Springs in an oven's door push its glass pane toward the chamber. This part passes their force to one edge of the pane, and closes the front of the rail that holds that edge. Heights count from the door's centre.

- Rail: a flange 1 mm thick lies flat against the part's back, from 178 to 202 mm, and is spot-welded to it.
- Pad: 1 mm of silicone between the part and the glass, from 166 to 176 mm, 348 mm long. It pushes forward at 167.5 mm with an estimated 450 N.
- Guides: three 7 mm necks at height 189 mm, at 0 and ±152 mm across, with 0.5 mm play all round. Each neck is 6 mm long, and 4 mm of that must stay free for travel. A 9.5 mm shoulder in front ends the travel.
- Springs: one round each guide, 10 mm inside and 12 mm outside, up to 18.5 N.

The door's frame begins at 203 mm. Alcohol is used for cleaning. We need 1,200 a year.

The necks leave 2 mm for steel, and the rail's flange takes half of it. So this is a flat strip of 1 mm stainless 304, laser-cut, which stands up to alcohol without paint that the springs would rub off.

It is 348 mm long, like the pad, and 36 mm high. The lower 10 mm back the pad; from 178 mm it lies on the flange, and it reaches 202 mm, 1 mm short of the door's frame.

The pad pushes the strip away from the flange, so the spot welds hold it, and below them the strip is a cantilever. With the welds level with the holes, at 189 mm, the pad's 450 N act 21.5 mm from them, and the holes leave 324 mm of steel: 450 / 324 × 21.5 × 6 / 1² = 179 MPa, too near the roughly 210 MPa proof stress of 304. This spreads the load evenly along the strip, and the stress is higher close to each weld, where the strip could yield. So the welds must go lower, in a row at 183 mm, between the springs. The lever is then 15.5 mm: 450 / 348 × 15.5 × 6 / 1² = 120 MPa, again with more close to each weld.

Three 8 mm holes give the necks 0.5 mm all round. They are smaller than the springs' 10 mm inside diameter, so a spring's end coil lands on steel, and smaller than the 9.5 mm shoulders, which therefore stop the strip.

The model, in OpenSCAD:

```openscad
// Rail strip. Backs the pane's edge and takes the springs.

$fn = 96;

SKIN = 1;
PANE = 348;
PAD_LAP = 8;
RAIL_TOP = 202;
PANE_STUD_Y = [-152, 0, 152];
PANE_STUD_Z = 189;
GUIDE_HOLE = 8;

eps = 0.01;
low = PANE / 2 - PAD_LAP;

module rounded(width, height, radius, at = [0, 0]) {
    translate(at)
        offset(r = radius)
            square([width - 2 * radius, height - 2 * radius], center = true);
}

// Extrudes a profile drawn in y, z over a span of X.
module prism_x(span) {
    translate([span[0], 0, 0])
        rotate([90, 0, 90])
            linear_extrude(span[1] - span[0])
                children();
}

difference() {
    prism_x([0, SKIN])
        rounded(PANE, RAIL_TOP - low, 1, [0, (RAIL_TOP + low) / 2]);

    prism_x([-eps, SKIN + eps])
        for (y = PANE_STUD_Y)
            translate([y, PANE_STUD_Z])
                circle(d = GUIDE_HOLE);
}
```
